- This is the outer shell of a cross rail under a pickup bed, carrying two hitch sockets.
- Datum: the middle of the rail's underside.
- A floor channel, 63.2 mm wide and 1,194 mm long, nests inside with its underside at 0. It is welded along both lower edges.
- Blocks 47 mm wide at y ±381 support the shell's top from inside, up to 44.45 mm.
- At the same places a socket's 58 mm neck stands on top. Its shank below is a 58 mm circle with flats 26 mm apart, facing along the truck, and 8 mm corners. It is 35 mm long and must stay above 14.4 mm.
- The bed is at 53 mm; wheel arches are at y ±625.
- From y ±434 outward only the floor may touch chassis and brackets.
- Nuts slide in from the ends.
- Each socket: 29.4 kN lift, 13.9 kN along the truck. Bolts at y ±565 hold the rail.
- Road salt; 6,000 a year.

A channel open downward lets the blocks and floor go in before the box is closed. It is 6.35 mm S355 plate, laser-cut and bent twice to a 6.35 mm inside radius. The outside is 76.2 × 50.8 mm, which leaves 2.2 mm below the bed. The legs are shorter than the 63.5 mm inside width, so the second bend clears the first leg.

With the top at 50.8 mm, the shank ends 1.4 mm above its limit, so the neck takes the clamp. Each opening leaves 0.4 mm a side round the shank, enough to enter and still stop it turning.

Lift bends the rail with 29.4 kN × 184 mm = 5.4 kN·m. Together with the floor channel the section has about 20,000 mm³, so 270 MPa. With sideways bending I estimate 350 at the openings, barely below yield.

From y ±415 the legs are cut back 4 mm, which keeps their edges and welds off the chassis. There is a 9.5 mm hole near each end.

The part in FreeCAD (millimetres):

```python
"""Rail. Origin in the middle of the top face."""

import FreeCAD as App
import Part
from FreeCAD import Vector

INCH = 25.4
PUCK_PITCH = 30 * INCH  # along a rail: the standard 30 x 13 in puck pattern of the hitch's feet
WALL = INCH / 4
BEND_R = WALL
RAIL_L, RAIL_W, RAIL_H = 47 * INCH, 3 * INCH, 2 * INCH
RELIEF, RELIEF_Y = 4, 415  # the legs are cut back where the rail lies on chassis and bracket
TOP_HOLE_D, TOP_HOLE_Y = 9.5, RAIL_L / 2 - INCH
NECK_D = 58  # its lower end is the shoulder that is clamped on the rail's top
SHANK_W = 26
SHANK_R = 8
KEY_PLAY = 0.4  # a side, between the shank and the rail's opening
PUCK_SPOTS = [(0, -PUCK_PITCH / 2), (0, PUCK_PITCH / 2)]
TOP_HOLE_SPOTS = [(0, -TOP_HOLE_Y), (0, TOP_HOLE_Y)]


def rounded_block(width, length, height, bottom, radius):
    """A block centred on the Z axis, with its two long top edges rounded."""
    block = Part.makeBox(width, length, height, Vector(-width / 2, -length / 2, bottom))
    edges = [
        e
        for e in block.Edges
        if e.BoundBox.YLength > length / 2 and e.CenterOfMass.z > bottom + height / 2
    ]
    return block.makeFillet(radius, edges)


def channel(width, height, length):
    """A bent U, open toward -Z, with the outside of its web on the XY plane."""
    outside = rounded_block(width, length, height, -height, BEND_R + WALL)
    inside = rounded_block(width - 2 * WALL, length, height - WALL, -height, BEND_R)
    return outside.cut(inside)


def double_d(diameter, across, corner, depth):
    """A circle with two flats, which run along Y, extruded down from the XY plane."""
    disc = Part.makeCylinder(diameter / 2, depth, Vector(0, 0, -depth))
    slab = Part.makeBox(across, 2 * diameter, depth, Vector(-across / 2, -diameter, -depth))
    body = disc.common(slab).Solids[0]
    upright = [e for e in body.Edges if e.BoundBox.ZLength > depth / 2]
    return body.makeFillet(corner, upright)


def shank(depth, play=0):
    """The puck's shank, or a hole that leaves it this play a side."""
    return double_d(NECK_D + 2 * play, SHANK_W + 2 * play, SHANK_R + play, depth)


rail = channel(RAIL_W, RAIL_H, RAIL_L)

profile = [
    Vector(-RAIL_W, y, z - RAIL_H)
    for y, z in [
        (RELIEF_Y, 0),
        (RAIL_L / 2, 0),
        (RAIL_L / 2, RELIEF),
        (RELIEF_Y + RELIEF, RELIEF),
    ]
]
relief = Part.Face(Part.makePolygon(profile + profile[:1])).extrude(Vector(2 * RAIL_W, 0, 0))
rail = rail.cut(relief).cut(relief.mirror(Vector(0, 0, 0), Vector(0, 1, 0)))

opening = shank(WALL, KEY_PLAY)
for x, y in PUCK_SPOTS:
    rail = rail.cut(opening.translated(Vector(x, y, 0)))

for x, y in TOP_HOLE_SPOTS:
    rail = rail.cut(Part.makeCylinder(TOP_HOLE_D / 2, WALL, Vector(x, y, -WALL)))

result = rail.removeSplitter()
Part.show(result)
```
